A hand-set turnbuckle holds up a mower's cutting deck through a pair of levers on each side of the frame. This is the outboard one. All positions are from the pivot axis.

1. Pivot on an 18 mm pin.
2. Take the turnbuckle's M10 bolt 7 mm to the rear and 60 mm up. The turnbuckle eye's centre is 8 mm inboard of this lever, and the inboard lever begins 25 mm beyond the eye's centre.
3. Join rigidly to a 20 mm cross tube, 13 mm to the rear and 110 mm up, which links both sides of the machine.
4. Swing through 33.4 degrees.
5. Take its share of 2.6 kN from the turnbuckle in a 3 g jolt.
6. Serve outdoors, 800 pieces a year.

All three connections lie in one plane, so a flat laser-cut plate does the job. I use 8 mm S355.

The turnbuckle eye sits closer to this plate than to its partner, so this one takes about 70% of the push, or 1.82 kN. Between pivot and cross tube that bends it with 1.82 × 60 × 50 / 110 = 50 N m. At the bolt hole the plate is about 39 mm wide, and the stress is about 25 MPa. Stiffness and room round the holes therefore set the outline more than strength does.

The outline wraps a 21 mm radius at the pivot, 15 mm beside the bolt and 16 mm at the tube. The holes are 18.3, 10.3 and 20.3 mm, so pin, bolt and tube slide in, and the tube is then welded.

The part in build123d (millimetres):

```python
"""Lift lever."""

from math import acos, atan2, cos, degrees, hypot, radians, sin
from build123d import *

HEAVY = 8
PIN_D = 18
TIE_PIN, TUBE_AT = (7, 60), (13, 110)  # from the pivot
CROSS_D = 20


def polar(r, angle, centre=(0, 0)):
    return (centre[0] + r * cos(radians(angle)), centre[1] + r * sin(radians(angle)))


def tangent(a, b):
    """Direction from their centres to where the tangent of two circles (x, y, r) touches, going round anticlockwise."""
    return degrees(atan2(b[1] - a[1], b[0] - a[0]) - acos((a[2] - b[2]) / hypot(b[0] - a[0], b[1] - a[1])))


def wrap(*circles, mode=Mode.ADD):
    """Adds to the open sketch what a cord round these circles (x, y, r), listed anticlockwise, encloses."""
    angles, edges = [tangent(a, b) for a, b in zip(circles, circles[1:] + circles[:1])], []
    for k, (c, d) in enumerate(zip(circles, circles[1:] + circles[:1])):
        middle = angles[k - 1] + (angles[k] - angles[k - 1]) % 360 / 2
        edges.append(Edge.make_three_point_arc(*(polar(c[2], a, c) for a in (angles[k - 1], middle, angles[k]))))
        edges.append(Edge.make_line(polar(c[2], angles[k], c), polar(d[2], angles[k], d)))
    add(Face(Wire(edges)), mode=mode)


def holes(d, *places):
    """Cuts round holes in the open sketch."""
    add([Pos(*p) * Face(Wire.make_circle(d / 2)) for p in places], mode=Mode.SUBTRACT)


TIE_HOLE = 10.3

with BuildPart() as lever:
    with BuildSketch():
        wrap((0, 0, 21), (TIE_PIN[0] + 6, TIE_PIN[1] - 12, 15), (*TUBE_AT, 16))
        holes(PIN_D + 0.3, (0, 0))
        holes(TIE_HOLE, TIE_PIN)
        holes(CROSS_D + 0.3, TUBE_AT)
    extrude(amount=HEAVY)

result = lever.part
```
